A camera head tilts between two fork arms. One side of the head is open for assembly, and this part closes it and carries one of the two pivots.

Measured outwards from the rim of the opening:

- Head: a bore of 68 mm. The rim's face is free for threads out to 86 mm.
- The camera and its wires fill the head up to 7.5 mm below the rim. The wires of two of the four lasers come in through 2 mm holes in the bore's wall, centred 6.7 mm below the rim.
- The fork's arm stands 4 mm above the rim, and a 1.2 mm felt ring of 16 x 28 mm must fit in the gap, slightly squeezed.
- Pivot: a hollow pin with an M12 x 1 thread from -5 to +1 mm, then a 10.6 mm neck that carries an O-ring of 1.5 mm cord, then a 14.4 mm shoulder at +3 mm. Wires pass through it.
- The pivot must run true to the bore.
- IP68; dry gas inside. The load is only half of a head of about 0.7 kg.
- 120 a year.

Sealing and alignment decide this part, not strength. Turning makes the spigot, the thread and the pivot's seat on one axis, and 6061-T6, anodised, is light and stands the water.

The spigot is 67.9 mm, 0.1 under the bore, and goes 6 mm in, which stays clear of the camera and its wires. It covers only the top 0.3 mm of the two holes for lasers' wires, and leaves them 1.7 mm. Its O-ring groove has a 65.7 mm floor: a 1.5 mm cord is squeezed to 1.15 mm, by 23 %.

The flange is 3 mm thick, so its face meets the pivot's shoulder and leaves 1 mm to the arm for the 1.2 mm felt. Nothing may stand proud there, so the six M2.5 screws are countersunk. They sit outside the spigot's seal and end in blind threads.

The middle is threaded M12 x 1 over 7 mm. A 13 mm recess in front of the thread takes the pivot's O-ring, which the 10.6 mm neck squeezes by a fifth.

The model, in CadQuery:

```python
"""Head cover. The origin is the head's middle on the tilt axis; y runs outwards along that axis, and the head's rim lies at y = 25."""

import cadquery as cq

CLEAR = {2: 2.4, 2.5: 2.9, 3: 3.4, 4: 4.5, 5: 5.5, 6: 6.6, 8: 9}
SUNK_HEAD = 2.24  # times the thread, ISO 10642
HEAD_W = 28
HEAD_BORE = 68
HEAD_SEAM = 25


def turned(profile):
    """Revolves (diameter, length) corners."""
    return (
        cq.Workplane("XY")
        .polyline([(d / 2, y) for d, y in profile])
        .close()
        .revolve(360, (0, 0, 0), (0, 1, 0))
    )


spigot = HEAD_BORE - 0.1
cover = turned([
    (12, 19), (spigot - 1, 19), (spigot, 19.5), (spigot, 21), (spigot - 2.2, 21), (spigot - 2.2, 23.2), (spigot, 23.2), (spigot, HEAD_SEAM), (85, HEAD_SEAM), (85, HEAD_W - 0.5), (84, HEAD_W),
    (13.6, HEAD_W), (13, HEAD_W - 0.3), (13, HEAD_W - 2), (12, HEAD_W - 2),
])

result = (
    cover.copyWorkplane(cq.Workplane("ZX", origin=(0, HEAD_W, 0)))
    .polarArray(38.2, 0, 360, 6)
    .cskHole(CLEAR[2.5], SUNK_HEAD * 2.5, 90, depth=HEAD_W - HEAD_SEAM)
)
```
